Twenty-five colour lamps on a circuit board form a simple display for pupils. Design the window over them. It should show 25 clear squares, hide the board when the lamps are off, and stand being pressed by fingers.

All heights are from the board's top, and the middle lamp is the centre. The lamps lie in a 5 x 5 field at 7 mm pitch. The case's cover has its underside at 10.4 mm and its outer face at 12.0. It has one opening of 5.9 mm square over each lamp. A 37 mm square about the centre is free of tall parts, and small supports may rest between the lamps. The window is laid into the upturned cover before the board goes in, and nobody should have to glue or screw it. Indoors, 20,000 a year.

One piece instead of 25 loose squares: a plate 36 mm square and 1.2 thick lies under the cover, and 25 tiles rise 1.6 mm from it to finish flush with the outer face. At 5.6 mm each tile has 0.15 mm of room on every side, enough for the whole field to drop in together.

Fingers press on it, so the plate needs support from below. Four round legs, 2.4 mm thick, stand on the board 10.5 mm from the centre lines, midway between lamps. Cover and board trap the window between them, and no fastener is needed.

I choose polycarbonate because it is clear and doesn't crack when it is pressed or knocked. A smoke tint hides the board and still passes the lamps' light. The gate is at the plate's edge, under the cover, where its mark can't be seen.

CAD program (build123d, mm):

```python
"""Lamp window. Twenty-five tiles on one plate, which stands on the board and lies under the cover."""

import math
from build123d import *

EDGE = 0.5                      # radius of the tiles' corners, seen from above
DRAFT = 0.55
CASE_HIGH = 24
CASE_SEAM = 12
CASE_SKIN = 1.6
LAMPS = 5
LAMP_PITCH = 7
TILE = 5.6
LENS, LENS_THICK, LENS_LEG = 36, 1.2, 2.4


def drafted(sketch, z0, z1, angle=DRAFT):
    """The sketch at height z0, drawn to z1 and narrowing on the way."""
    with BuildPart() as body:
        extrude(sketch.moved(Location((0, 0, z0))), amount=z1 - z0, dir=(0, 0, 1))
        sides = [f for f in body.faces() if abs(f.normal_at().Z) < 0.01]
        draft(sides, Plane.XY.offset(z0), math.copysign(angle, z1 - z0))
    return body.part


def discs(places, d):
    with BuildSketch() as sketch:
        with Locations(*places):
            Circle(d / 2)
    return sketch.sketch


def posts(places, d, z0, z1):
    """Round posts or holes with draft, d across at z0."""
    one = drafted(discs([(0, 0)], d), z0, z1)
    return [one.moved(Location(at)) for at in places]


ceiling = CASE_HIGH - CASE_SKIN - CASE_SEAM
with BuildPart() as lens:
    with BuildSketch(Plane.XY.offset(ceiling)):
        RectangleRounded(LENS, LENS, 1)
    extrude(amount=-LENS_THICK)
    with BuildSketch(Plane.XY.offset(ceiling)):
        with GridLocations(LAMP_PITCH, LAMP_PITCH, LAMPS, LAMPS):
            RectangleRounded(TILE, TILE, EDGE)
    extrude(amount=CASE_SKIN)
    legs = [(1.5 * a * LAMP_PITCH, 1.5 * b * LAMP_PITCH) for a in (-1, 1) for b in (-1, 1)]
    add(posts(legs, LENS_LEG, ceiling - LENS_THICK, 0))

result = lens.part
```
